A resolver rotor sits on a motor shaft behind the rear bearing and has to be held 6 mm clear of it. This part fills that gap and passes on the clamping force.

Measure from the rear face of the bearing's inner ring, which is 15 mm in the bore and 21.4 mm outside, with its bore edge rounded by 0.6 to 1 mm. The shaft behind it is 11.98 mm in diameter. The resolver rotor's face, 20 mm across with a 12 mm bore, lies at 6 mm. An M10 x 1 nut behind the rotor is tightened to 4 N m, which gives about 2 kN.

Everything here turns at up to 5,000 rpm; the bearing's outer ring and shield stand still. Quantity: 10,000 a year.

A plain turned ring does this: 12 mm bore, 6 mm long. The only real choice is the outside diameter. At 19.5 mm it stays within both the inner ring and the resolver rotor, so it cannot touch the bearing's shield.

A smaller ring would have too little face. At 18 mm, with 0.3 mm chamfers on the spacer and the bearing's edge rounded by 1 mm, contact on the bearing would run only from 17 to 17.4 mm in diameter, or 11 mm². The nut's 2 kN would make 185 MPa there, and soft 303 can yield from about 190 MPa, so nothing would be left for scatter in the nut's force. At 19.5 mm contact runs out to 18.9 mm, or 54 mm², and the pressure is 37 MPa.

I choose stainless 303 because it cuts freely on an automatic lathe and needs no plating, which would add to the length. The chamfers also keep burrs off the two faces that set the resolver square.

CAD program (FreeCAD, mm):

```python
"""Resolver spacer."""

import FreeCAD as App
import Part
from FreeCAD import Vector

REAR_BEARING = (15, 35, 11, 21.4)  # 6202
REAR_BEARING_AT = 167
REAR_BEARING_END = REAR_BEARING_AT + REAR_BEARING[2]
TAIL_D = 12
RESOLVER_AT = 184
SPACER_OD, SPACER_EDGE = 19.5, 0.3  # bears from 17 to 18.9 where the bearing's edge is rounded by 1

spacer = Part.makeCylinder(SPACER_OD / 2, RESOLVER_AT - REAR_BEARING_END)
spacer = spacer.cut(Part.makeCylinder(TAIL_D / 2, RESOLVER_AT - REAR_BEARING_END))
spacer = spacer.makeChamfer(SPACER_EDGE, [e for e in spacer.Edges if isinstance(e.Curve, Part.Circle)])

result = spacer
Part.show(result)
```
